This circuit board carries the electronics of a server's fibre-optic adapter and plugs into a host slot. Sizes in mm from the lower corner at the bracket end; x along, y up.

- Space: 167.64 × 64.41.
- Slot: contacts x 40.77–163.1, 8.26 deep, card 1.44–1.70 thick; 1.85 notches at x 56.21, 104.47, 120.98.
- M3 bracket screws: (7.5, 4.9), (7.5, 58.8); 27 N worst, along x.
- One or two transceivers, y 40.7 and 23: 0.46 pins, five per row from x 28.7 at 1.778, rows ±5.08; 1.0 studs x 10.9, ±5.08; 1.0 × 0.2 shield leads (15.5, −6.65), (18.1, +6.65), (39.3, ±5.08).
- Lamp blocks, y 51.5 and 12.2: 1.1 peg x 4.15; 0.5 square leads x 6.6 and 9.15, ±1.27.
- Headers centred (27.6, 59.3), (27.6, 13.4): three 0.64 square pins, 2.54 apart along x.
- 100,000 a year, indoors.

The slot sets the thickness band, and 1.57 mm FR4 sits in the middle of it. The board is etched, laminated, drilled and routed.

The lower screw is at y = 4.9, below the 8.26 mm shoulder, so a 15 mm wide foot reaches down to carry it. At the worst screw, 27 N on 3 x 1.57 mm is only 6 MPa of bearing stress.

Both faces of the contact edge are bevelled at 20 degrees over 1.6 mm. That leaves a 0.4 mm tip to spread the slot's contacts. Chamfers of 0.4 mm lead in the notches and the edge's ends. Inside corners have a 0.6 mm radius for the router.

Holes clear the diagonals of square leads: 0.9 mm for the lamps' 0.71 mm and 1.0 mm for the header's 0.91 mm. Transceiver pins get 0.81 mm, studs and shield leads 1.4 mm, pegs 1.3 mm and screws 3.2 mm. Both port positions are drilled on every board, so one drawing serves both versions. Three 3.2 mm tooling holes locate it in fixtures.

The part in FreeCAD (millimetres):

```python
"""Board."""

import math

import FreeCAD as App
import Part
from FreeCAD import Vector

BOARD_L, BOARD_H, BOARD_T = 167.64, 64.41, 1.57
FOOT_W, TAB_H, ROUTER_R = 15, 8.26, 0.6
TAB_FROM, TAB_TO = 40.77, 163.1
KEY_XS, KEY_W, TAB_CHAMFER = (56.21, 104.47, 120.98), 1.85, 0.4
BEVEL_ANGLE, BEVEL_DEPTH = 20, 1.6
SCREW_X, SCREW_YS, SCREW_HOLE = 7.5, (4.9, 58.8), 3.2
TOOLING_HOLES, TOOLING_D = [(16.3, 59.1), (162, 59.1), (162, 21.7)], 3.2
PORT_Y, SPARE_PORT_Y = 40.7, 23
LAMP_Y, SPARE_LAMP_Y = 51.5, 12.2
HEADER_AT, SPARE_HEADER_AT = (27.6, 59.3), (27.6, 13.4)
NOSE_X = -9.5
MODULE_L = 48.9
MODULE_W = 13.5
SKIN = 0.2
STUD_X, PIN_X, PIN_PITCH, PIN_ROW = 20.4, 38.2, 1.778, 5.08
PIN_HOLE = 0.81
STUD_HOLE = 1.4
MODULE_PINS = ([(PIN_X + i * PIN_PITCH, -PIN_ROW) for i in range(5)]
               + [(PIN_X + i * PIN_PITCH, PIN_ROW) for i in reversed(range(5))])
MODULE_STUDS = [(STUD_X, -PIN_ROW), (STUD_X, PIN_ROW)]
SIDE_LEADS = [(25, -(MODULE_W - SKIN) / 2), (27.6, (MODULE_W - SKIN) / 2)]
REAR_LEADS = [(MODULE_L - SKIN / 2, -PIN_ROW), (MODULE_L - SKIN / 2, PIN_ROW)]
BLOCK_X = -0.4
LEAD_HOLE = 0.9
LEAD_PITCH = 2.54
LEAD_XS = (7, 9.55)
PEG_X = 4.55
PEG_HOLE = 1.3
HEADER_PITCH = 2.54
HEADER_HOLE = 1


def placed(points, origins):
    return [(ox + x, oy + y) for ox, oy in origins for x, y in points]


def upright_edges(shape, y):
    return [e for e in shape.Edges
            if abs(e.CenterOfMass.z - BOARD_T / 2) < 0.01 and abs(e.CenterOfMass.y - y) < 0.01]


def key_slot(x):
    r = KEY_W / 2
    top = TAB_H - r
    sides = Part.makePolygon([Vector(x - r, top, 0), Vector(x - r, -r, 0),
                              Vector(x + r, -r, 0), Vector(x + r, top, 0)])
    end = Part.Arc(Vector(x + r, top, 0), Vector(x, TAB_H, 0), Vector(x - r, top, 0)).toShape()
    return Part.Face(Part.Wire(sides.Edges + [end])).extrude(Vector(0, 0, BOARD_T))


def board_blank():
    outline = [(0, 0), (FOOT_W, 0), (FOOT_W, TAB_H), (TAB_FROM, TAB_H), (TAB_FROM, 0), (TAB_TO, 0),
               (TAB_TO, TAB_H), (BOARD_L, TAB_H), (BOARD_L, BOARD_H), (0, BOARD_H), (0, 0)]
    blank = Part.Face(Part.makePolygon([Vector(x, y, 0) for x, y in outline])).extrude(Vector(0, 0, BOARD_T))
    corners = [e for e in upright_edges(blank, TAB_H) if e.CenterOfMass.x < BOARD_L - 1]
    blank = blank.makeFillet(ROUTER_R, corners)
    blank = blank.cut([key_slot(x) for x in KEY_XS])
    corners = [e for e in upright_edges(blank, 0) if e.CenterOfMass.x > FOOT_W + 1]
    return blank.makeChamfer(TAB_CHAMFER, corners)


board = board_blank()

# bevels on both sides of the tab's edge
bevel_drop = 2 * BEVEL_DEPTH * math.tan(math.radians(BEVEL_ANGLE))
for z, drop in ((BOARD_T, -bevel_drop), (0, bevel_drop)):
    profile = Part.makePolygon([
        Vector(TAB_FROM, BEVEL_DEPTH, z),
        Vector(TAB_FROM, -BEVEL_DEPTH, z + drop),
        Vector(TAB_FROM, -BEVEL_DEPTH, z),
        Vector(TAB_FROM, BEVEL_DEPTH, z),
    ])
    bevel = Part.Face(profile).extrude(Vector(BOARD_L, 0, 0))
    board = board.cut(bevel)

ports = [(NOSE_X, PORT_Y), (NOSE_X, SPARE_PORT_Y)]
lamps = [(BLOCK_X, LAMP_Y), (BLOCK_X, SPARE_LAMP_Y)]
lamp_leads = [(x, y) for x in LEAD_XS for y in (-LEAD_PITCH / 2, LEAD_PITCH / 2)]
header_pins = [(i * HEADER_PITCH, 0) for i in (-1, 0, 1)]

for points, diameter in (
    ([(SCREW_X, y) for y in SCREW_YS], SCREW_HOLE),
    (TOOLING_HOLES, TOOLING_D),
    (placed(MODULE_PINS, ports), PIN_HOLE),
    (placed(MODULE_STUDS + SIDE_LEADS + REAR_LEADS, ports), STUD_HOLE),
    (placed([(PEG_X, 0)], lamps), PEG_HOLE),
    (placed(lamp_leads, lamps), LEAD_HOLE),
    (placed(header_pins, [HEADER_AT, SPARE_HEADER_AT]), HEADER_HOLE),
):
    holes = [Part.makeCylinder(diameter / 2, BOARD_T, Vector(x, y, 0)) for x, y in points]
    board = board.cut(holes)

result = board
Part.show(result)
```
